- Holds the fixed end of a small drag chain beside a carriage plate; the chain brings two thin cables to a lifter.
- Datum: the plate's side edge, at the level of the chain's screws.
- The plate's rear face is free. It has two M4 threads 8 mm in from the edge, 7 mm above and 7 mm below the datum.
- The chain's end piece is 27 mm wide and starts 2 mm outside the edge. It must lie in the plane of the plate's rear face. Its two M3 holes are 12 mm apart on the datum level, centred 15.5 mm outside the edge.
- The chain weighs 75 g; allow 10 N in any direction as it bends and jerks.
- Grit and damp.
- 60 a year.

The chain's seat lies in the same plane as the plate's rear face, so a flat tab screwed onto that face bridges the two without a fold.

It is laser-cut from 3.04 mm mild steel and painted: 44 mm long and 26 mm high. It overlaps the plate by 15 mm, enough to surround the M4 holes, and ends flush with the chain's outer side at 29 mm.

Two 4.5 mm holes one above the other stop it turning under the chain's pull, and two 3.4 mm holes take the chain.

Bending is slight: 10 N at 23.5 mm from the fixing is 0.24 N m, about 9 MPa in the 17 mm of width that the two M4 holes leave.

The model, in build123d:

```python
"""Z chain tab.

x = 0 is the middle of the carriage plate, whose side edge, the datum, is at x = -52; y = 0 is the level of the chain's screws.
The face at z = 3.04 lies on the plate's rear face and takes the chain.
"""

import math
from build123d import *

PLATE = 9.53  # aluminium plate
THICK_SHEET = 3.04
CLEAR = {2: 2.3, 3: 3.4, 4: 4.5, 5: 5.5, 6: 6.6, 8: 9}  # clearance holes
CARRIAGE_W = 104
TAB_W = 26
TAB_SCREWS = 14
SMALL_CHAIN = (20, 16, 27, 3, 24, 17, 12)
Z_CHAIN_Y, Z_CHAIN_Z = -67.5, 1340
EZ = Vector(0, 0, 1)
DOWN = (Align.CENTER, Align.CENTER, Align.MAX)


def row(count, pitch):
    return [(k - (count - 1) / 2) * pitch for k in range(count)]


def outline(points, radius=0):
    """A polygon with rounded corners; a point's third number is a radius of its own."""
    face = Face(Wire.make_polygon([(p[0], p[1], 0) for p in points]))
    for p in points:
        if r := p[2] if len(p) > 2 else radius:
            face = face.fillet_2d(r, [min(face.vertices(), key=lambda v: math.dist(tuple(v)[:2], p[:2]))])
    return face if face.normal_at().Z > 0 else -face


def bore(points, d, depth=PLATE, top=PLATE):
    """Holes down from the height top; a point may be a Location instead."""
    with Locations(*[p if isinstance(p, Location) else Location((*p, top)) for p in points]):
        Cylinder(d / 2, depth, align=DOWN, mode=Mode.SUBTRACT)


Z_CHAIN_SCREW_Z = Z_CHAIN_Z - SMALL_CHAIN[5]
Z_TAB_HOLES = [(8 - CARRIAGE_W / 2, Z_CHAIN_SCREW_Z + z) for z in row(2, TAB_SCREWS)]

left, right = Z_CHAIN_Y - SMALL_CHAIN[2] / 2, Z_TAB_HOLES[0][0] + 7
with BuildPart() as piece:
    extrude(outline([(left, -TAB_W / 2), (right, -TAB_W / 2), (right, TAB_W / 2), (left, TAB_W / 2)], 2), amount=THICK_SHEET, dir=EZ)
    bore([(y, z - Z_CHAIN_SCREW_Z) for y, z in Z_TAB_HOLES], CLEAR[4], THICK_SHEET, THICK_SHEET)
    bore([(Z_CHAIN_Y + y, 0) for y in row(2, SMALL_CHAIN[6])], CLEAR[3], THICK_SHEET, THICK_SHEET)

result = piece.part
```
